- An SMA bulkhead socket has to stand firmly in the port side wall of a foam drone fuselage. This part holds it, and a small radio receiver beside it.
- Datum: x to port from the centre plane, y aft from the wing's leading edge, z up from the belly.
- Socket: axis along x at y −29.5, z 34.2; hexagonal flange 8 mm across flats and 2 mm thick, with its face at x 31.8; thread 6.35 mm; nut 1.8 mm thick on the outside.
- The antenna's foot ends at x 38.8 and must tighten on the socket, not on the foam.
- Receiver: 12 × 19 mm, 1.5 g, taped on at y −47.
- The foam wall reaches from about 33 to 39 mm from the centre plane here, with a 9.6 mm hole for the nut and the antenna's foot, and the part is laid in from the inside.
- Students tighten and knock the antenna: allow 0.3 N·m about its axis.
- 3,000 a year, for indoor-dry conditions inside the wall.

Foam would crush under a nut and turn under 0.3 N·m, so the socket needs a hard wall with a large footprint. I mould a PC-ABS plate, 52 × 21 × 1.2 mm with rounded corners, to be glued into a pocket of the wall. Over its 52 mm length the torque comes to only about 6 N at the ends.

Round the socket the plate thickens to 2.5 mm for the nut to clamp, with a 6.5 mm hole. Behind it a collar, 12 mm across, has a hexagonal recess 8.2 mm across flats and 2 mm deep. It keys the flange, so the socket cannot spin while nut or antenna is tightened, and no spanner is needed inside.

The outer face lies at x 34.3. The nut on it ends at x 36.1, short of the antenna's foot, so the antenna tightens on the socket. The plate reaches forward to y −72, which leaves a flat place for the receiver.

The model, in FreeCAD:

```python
"""Antenna mount left."""

import math
import FreeCAD as App
import Part
from FreeCAD import Vector

FIT = 0.1  # room at each flat of the socket's flange
TAPER = 1
SHELL = 1.2
ANTENNA_X = 38.8
ANTENNA_Y = -29.5
ANTENNA_Z = 34.2
SMA_HOLE = 6.5
SMA_BARREL = 12
SMA_MATE = 5
SMA_FLATS = 8
SMA_FLANGE = 2
SMA_PANEL = 2.5
SMA_COLLAR_D = 12
ANTENNA_MOUNT_Y, ANTENNA_MOUNT_Z = (-72, -20), (20, 41)
SMA_FLANGE_X = ANTENNA_X + SMA_MATE - SMA_BARREL
ANTENNA_MOUNT_X = (SMA_FLANGE_X + SMA_PANEL - SHELL, SMA_FLANGE_X + SMA_PANEL)


def pin(start, end, d, angle=TAPER):
    """A drafted boss or core pin: d across at its start, and narrower at its end; a negative angle widens it."""
    way = end - start
    return Part.makeCone(d / 2, d / 2 - way.Length * math.tan(math.radians(angle)), way.Length, start, way)


def sma_boss():
    """A wall from z = 0 up for an SMA bulkhead's nut to clamp, and under it a collar that keys the flange: what is added, and what is cut."""
    radius = (SMA_FLATS / 2 + FIT) / math.cos(math.radians(30))
    corners = [
        Vector(radius * math.cos(math.radians(60 * i)), radius * math.sin(math.radians(60 * i)), -SMA_FLANGE)
        for i in range(6)
    ]
    hexagon = Part.Face(Part.makePolygon(corners + corners[:1])).extrude(Vector(0, 0, SMA_FLANGE))
    hole = Part.makeCylinder(SMA_HOLE / 2, SMA_PANEL)
    return pin(Vector(0, 0, SMA_PANEL), Vector(0, 0, -SMA_FLANGE), SMA_COLLAR_D), [hexagon, hole]


def make_antenna_mount_left():  # spreads the antenna's torque over the pod's wall, and carries a radio
    # x, y and z of the boss lie along y, z and x of the mount
    at = App.Placement(Vector(SMA_FLANGE_X, ANTENNA_Y, ANTENNA_Z), App.Rotation(Vector(1, 1, 1), 120)).toMatrix()
    boss, bores = sma_boss()
    mount = Part.makeBox(
        SHELL,
        ANTENNA_MOUNT_Y[1] - ANTENNA_MOUNT_Y[0],
        ANTENNA_MOUNT_Z[1] - ANTENNA_MOUNT_Z[0],
        Vector(ANTENNA_MOUNT_X[0], ANTENNA_MOUNT_Y[0], ANTENNA_MOUNT_Z[0]),
    )
    mount = mount.makeFillet(2, [e for e in mount.Edges if e.BoundBox.XLength > SHELL / 2])
    mount = mount.fuse(boss.transformed(at)).removeSplitter()
    return mount.cut([bore.transformed(at) for bore in bores]).removeSplitter()


result = make_antenna_mount_left()
Part.show(result)
```
